As the left flank of a washing robot's hood, this panel keeps spray off the chassis and leaves two wheels free to turn; ten a year, painted, outdoors. From the glass under the front axle's middle (x to the left, y rearward, z up), the tyres are 296 mm across with their centres at y 0 and 376, z 148, and reach out to x 265. M6 screws hold it down on the chassis at x 155, y 2, 230 and 458, under z 385, and a control box lid reaching x 147 must pass inside it when the hood lifts off. In front it is riveted behind a 2 mm panel that stands upright at y −145 up to z 324, with its edge 270 mm from the middle, then slopes back to y −47, z 385, where it is 179 mm from the middle. At the rear a separate panel, screwed to the chassis, stands upright at y 516 down to z 322, then slopes forward to y 482, z 286; the flank must reach a little past it all the way.

The panel follows the front panel's outline: upright at x 270, a shoulder from z 324 sloping in to x 179 at z 385, then a narrow deck. The deck ends at x 147.5, just clear of the lid, and carries the three screws.

The tyres come within 3 mm of the panel's inner face, so nothing may hang beside them. Arches of 157 mm radius are cut round both axles, 9 mm outside the tread.

Two tabs, 20 mm wide, fold in behind the front panel, one along the upright edge and one along the sloping hip. Three rivets go through each. The hip tab lies one sheet thickness lower, so the front panel sits flush on it.

It is 2 mm 5052-H32, laser-cut and bent, then powder coated. A moulded flank would not repay its tool at this volume.

The part in CadQuery (millimetres):

```python
"""Left side panel."""

import math
import cadquery as cq

SKIN, SKIN_R = 2, 2  # covers: thickness, inner bend radius
CLEAR = {3: 3.4, 4: 4.5, 5: 5.5, 6: 6.6, 8: 9, 10: 11, 16: 17.5}  # clearance holes
RIVET_HOLE = 3.3
TAB, RIVET_IN = 20, 10.5  # riveted tabs: width, and the rivets' distance from the corner
TYRE_D = 296
AXLE_Z = TYRE_D / 2
PITCH, TEETH, LINKS = 9.525, 19, 98  # roller chain 06B-1
WHEELBASE = (LINKS - TEETH) * PITCH / 2
AXLES = (0, WHEELBASE)
HOOD_X, HOOD_FRONT, HOOD_REAR = 270, -145, 524
SHOULDER_Z, DECK_Z = 324, 385
DECK_X, DECK_FRONT, DECK_OPENING = 179, -47, 147.5  # the opening passes the lid, so the hood lifts off a shut control box
SKIRT_Z, ARCH_R = 118, 157
CUT_Y, CUT_Z = 480, 275  # where the cut rear corner ends, 9 above the arch
WALL_RIVET_Z, HIP_RIVETS = (238, 274, 310), (0.16, 0.5, 0.84)
DECK_SCREW_X, DECK_SCREW_Y = 155, (2, 230, 458)
X, Y = cq.Vector(1, 0, 0), cq.Vector(0, 1, 0)


def folded(t, r, *outlines):
    """A bent sheet, t thick, from the outlines of its faces as they would meet in sharp corners. The first runs anticlockwise
    as seen from outside, with the metal behind it. Each further one shares an edge with an earlier one, and is bent from it at the inner radius r."""
    def sides(face):
        return list(zip(face, face[1:] + face[:1]))

    def normal(face):
        return sum((a.cross(b) for a, b in sides(face)), cq.Vector()).normalized()

    def set_back(face, origin, inward):
        kept = []
        for a, b in sides(face):
            u, v = (a - origin).dot(inward), (b - origin).dot(inward)
            if u > -1e-6:
                kept.append(a)
            if u * v < -1e-6:
                kept.append(a + (b - a) * (u / (u - v)))
        return kept

    def sheet(points):
        return cq.Face.makeFromWires(cq.Wire.makePolygon(points, close=True))

    faces = [[cq.Vector(p) for p in outline] for outline in outlines]
    flats, bends = [faces[0]], []
    for k in range(1, len(faces)):
        j, a, b, c, d = next((j, a, b, c, d) for j in range(k) for a, b in sides(faces[j]) for c, d in sides(faces[k])
                             if all((p - a).cross((b - a).normalized()).Length < 1e-4 for p in (c, d))
                             and ((c + d) * 0.5 - a).dot((c + d) * 0.5 - b) < 0)
        along = (b - a).normalized()
        if (d - c).dot(along) > 0:
            faces[k].reverse()
        old, new = normal(faces[j]), normal(faces[k])
        angle, convex = old.getAngle(new), along.cross(new).dot(old) < 0
        back = (r + t * convex) * math.tan(angle / 2)
        start, end = a + old.cross(along) * back, a + along.cross(new) * back
        flats[j] = set_back(flats[j], start, old.cross(along))
        flats.append(set_back(faces[k], end, along.cross(new)))
        centre = start + old * (-r - t if convex else r)
        bends.append((j, k, start, end, along, old, math.degrees(angle), centre, along if convex else along * -1))

    solids = [cq.Solid.extrudeLinear(sheet(flat), normal(flat) * -t) for flat in flats]
    for j, k, start, end, along, old, angle, centre, axis in bends:
        spans = [[(p - o).dot(along) for p in flats[i] if (p - o).cross(along).Length < 1e-4] for i, o in ((j, start), (k, end))]
        a, b = start + along * max(map(min, spans)), start + along * min(map(max, spans))
        solids.append(cq.Solid.revolve(sheet([a, b, b - old * t, a - old * t]), angle, centre, centre + axis))
    return cq.Workplane(obj=solids[0].fuse(*solids[1:]).clean())


def tab_on(a, b, way, width, gap=0):
    """A flange on the edge from a to b, which stops gap short of both ends."""
    a, b = cq.Vector(a), cq.Vector(b)
    a, b = a + (b - a).normalized() * gap, b - (b - a).normalized() * gap
    return [a, b, b + way * width, a + way * width]


SLOPE_WAY = cq.Vector(0, DECK_FRONT - HOOD_FRONT, DECK_Z - SHOULDER_Z).normalized()
SLOPE_NORMAL = X.cross(SLOPE_WAY)
HIP_SHIFT = Y * (SKIN / SLOPE_WAY.z)  # the hip tab lies one sheet under the slope

# the hip's lower and upper end, and the way across it into the slope
low, high = cq.Vector(HOOD_X, HOOD_FRONT, SHOULDER_Z), cq.Vector(DECK_X, DECK_FRONT, DECK_Z)
across = SLOPE_NORMAL.cross(high - low).normalized()

front, leg = HOOD_FRONT + SKIN, WALL_RIVET_Z[0] - 9
side = [(HOOD_X, y, z) for y, z in ((front, SKIRT_Z), (CUT_Y, SKIRT_Z), (CUT_Y, CUT_Z), (HOOD_REAR, SHOULDER_Z - 2), (HOOD_REAR, SHOULDER_Z), (front, SHOULDER_Z))]
shoulder = [low + HIP_SHIFT, (HOOD_X, HOOD_REAR, SHOULDER_Z), (DECK_X, HOOD_REAR, DECK_Z), high + HIP_SHIFT]
deck = tab_on((DECK_X, DECK_FRONT + 0.5, DECK_Z), (DECK_X, HOOD_REAR, DECK_Z), X * -1, DECK_X - DECK_OPENING)
wall_tab = tab_on((HOOD_X, front, leg), (HOOD_X, front, SHOULDER_Z - 6), X * -1, TAB)
hip_tab = tab_on(low + HIP_SHIFT, high + HIP_SHIFT, across, TAB, gap=16)
panel = folded(SKIN, SKIN_R, side, shoulder, deck, wall_tab, hip_tab)

# wheel arches
outside = cq.Workplane("YZ", origin=(HOOD_X, 0, 0))
panel = panel.cut(outside.pushPoints([(y, AXLE_Z) for y in AXLES]).circle(ARCH_R).extrude(-SKIN))
panel = panel.cut(outside.center(HOOD_FRONT, leg / 2).rect(60, leg).extrude(-SKIN))

# rivet holes in the wall tab and the hip tab
panel = panel.cut(
    cq.Workplane("XZ", origin=(0, HOOD_FRONT, 0))
    .pushPoints([(HOOD_X - RIVET_IN, z) for z in WALL_RIVET_Z])
    .circle(RIVET_HOLE / 2)
    .extrude(-3 * SKIN)
)
slope = cq.Plane(origin=low, xDir=X, normal=SLOPE_NORMAL)
hip_rivets = [low + (high - low) * f + across * (RIVET_IN + SKIN) for f in HIP_RIVETS]
panel = panel.cut(
    cq.Workplane(slope)
    .pushPoints([slope.toLocalCoords(p) for p in hip_rivets])
    .circle(RIVET_HOLE / 2)
    .extrude(-3 * SKIN)
)

# deck screws
panel = panel.cut(
    cq.Workplane("XY", origin=(0, 0, DECK_Z))
    .pushPoints([(DECK_SCREW_X, y) for y in DECK_SCREW_Y])
    .circle(CLEAR[6] / 2)
    .extrude(-SKIN)
)

result = panel
```
